The stator core of a 40 mm square servo motor is a bonded stack 38 mm long that also forms the motor's outer wall; design its sheet, of which about 1.5 million are needed a year from a die with at most four stations. From the shaft axis, it surrounds an eight-pole rotor of 19.4 mm turning at up to 5,000 rpm, is centred by 19.96 mm spigots in its bore, and takes twelve coils of 75 turns of 0.30 mm wire, laid by a 0.8 mm needle over 0.125 mm film. M2.5 tie screws pass at x ±16.7, y ±8.7 mm, a 1.5 mm pin at x -18.3, and two 1.1 mm insulator pegs at radius 17.2 on ±75 degrees. Four M4 flange screws with 7.6 mm washers, on a 46 mm circle at 45 degrees, are driven past its corners. Every sheet must be earthed although its coating insulates.

At 5,000 rpm eight poles give 333 Hz, so the core must be laminated. I use 0.5 mm M400-50A: 76 sheets, where 0.35 mm would take 109.

The 20 mm bore leaves a 0.3 mm air gap. Teeth are 2.4 mm wide with parallel sides, and the slots run from 10.7 to 15.9 mm off the axis, which holds the coils and leaves a lane for the needle. The 1.6 mm mouths let it in.

Corner grooves start 12 mm from the axis and clear the washers by 0.46 mm. Behind the slots they still leave 2.7 mm of yoke, against the 1.2 mm that half a tooth's flux needs.

The tie holes are 2.8 mm and sit behind teeth, with 1.9 mm of metal to the outside. A groove 2.4 mm wide and 0.4 mm deep in one side takes a laser seam that joins all sheets electrically without standing proud.

The part in CadQuery (millimetres):

```python
"""Lamination."""

import math
import cadquery as cq

FRAME = 40
GROOVE_AT, GROOVE_R, LIP_R = 12, 4, 1  # corner grooves: wall from the axis, bottom, lips
TIE_FAR = 16.7
TIE_NEAR = 8.7
TIE_HOLE = 2.8
PIN_D = 1.5
PIN_AT = 18.3
SLOTS, SHEET, BORE_D = 12, 0.5, 20
WELD_W, WELD_DEPTH, WELD_R = 2.4, 0.4, 0.5  # groove in the edge at +y for the laser seam that earths every sheet
TOOTH_W, MOUTH_W, TIP_AT, SLOT_AT, SLOT_R = 2.4, 1.6, 10.7, 15.9, 0.3
STAR_PEG_HOLE = 1.2
STAR_PEG_AT = 17.2
STAR_PEG_ANGLE = 75


def tan(degrees):
    return math.tan(math.radians(degrees))


def polar(radius, degrees):
    return radius * math.cos(math.radians(degrees)), radius * math.sin(math.radians(degrees))


QUARTERS = ((1, 1), (-1, 1), (-1, -1), (1, -1))
TIES = [(x * TIE_FAR, y * TIE_NEAR) for x, y in QUARTERS]
STAR_PEGS = [polar(STAR_PEG_AT, side * STAR_PEG_ANGLE) for side in (1, -1)]
WELD_GROOVE = [(side * (WELD_W / 2 - depth), FRAME / 2 - depth) for side in (1, -1) for depth in (0, WELD_DEPTH)[::side]]
PIN = (-PIN_AT, 0)
HALF_SLOT = 180 / SLOTS


def frame():
    """The square with its four corner grooves."""
    return (
        cq.Workplane("XY")
        .rect(FRAME, FRAME)
        .extrude(SHEET)
        .rarray(2 * GROOVE_AT + FRAME, 2 * GROOVE_AT + FRAME, 2, 2)
        .rect(FRAME, FRAME)
        .cutBlind(SHEET)
        .edges("|Z and (not (<X or >X or <Y or >Y))")
        .fillet(GROOVE_R)
        .edges("|Z and (<X or >X or <Y or >Y)")
        .fillet(LIP_R)
    )


def flank(radius):
    """Half the width of a slot at that distance from the axis."""
    return radius * tan(HALF_SLOT) - TOOTH_W / 2 / math.cos(math.radians(HALF_SLOT))


def slot_body(start, end):
    """A slot without its mouth, between two distances from the axis."""
    return (
        cq.Workplane("XY")
        .polyline([(start, -flank(start)), (end, -flank(end)), (end, flank(end)), (start, flank(start))])
        .close()
        .extrude(SHEET)
        .edges("|Z")
        .fillet(SLOT_R)
    )


weld_groove = cq.Workplane("XY").polyline(WELD_GROOVE).close().extrude(SHEET)
weld_corners = cq.selectors.BoxSelector(
    (-WELD_W, FRAME / 2 - 2 * WELD_DEPTH, -SHEET), (WELD_W, FRAME / 2 + WELD_DEPTH, 2 * SHEET)
)

lamination = (
    frame()
    .cut(weld_groove)
    .edges("|Z")
    .edges(weld_corners)
    .fillet(WELD_R)
    .pushPoints([(0, 0)])
    .circle(BORE_D / 2)
    .cutBlind(SHEET)
)

mouth = cq.Workplane("XY").box(TIP_AT + SLOT_R, MOUTH_W, SHEET, centered=(False, True, False))
slot = slot_body(TIP_AT, SLOT_AT).union(mouth)
for i in range(SLOTS):
    lamination = lamination.cut(slot.rotate((0, 0, 0), (0, 0, 1), (2 * i + 1) * HALF_SLOT))

lamination = (
    lamination
    .pushPoints(STAR_PEGS)
    .circle(STAR_PEG_HOLE / 2)
    .cutBlind(SHEET)
    .pushPoints(TIES)
    .circle(TIE_HOLE / 2)
    .cutBlind(SHEET)
    .pushPoints([PIN])
    .circle(PIN_D / 2)
    .cutBlind(SHEET)
)

result = lamination
```
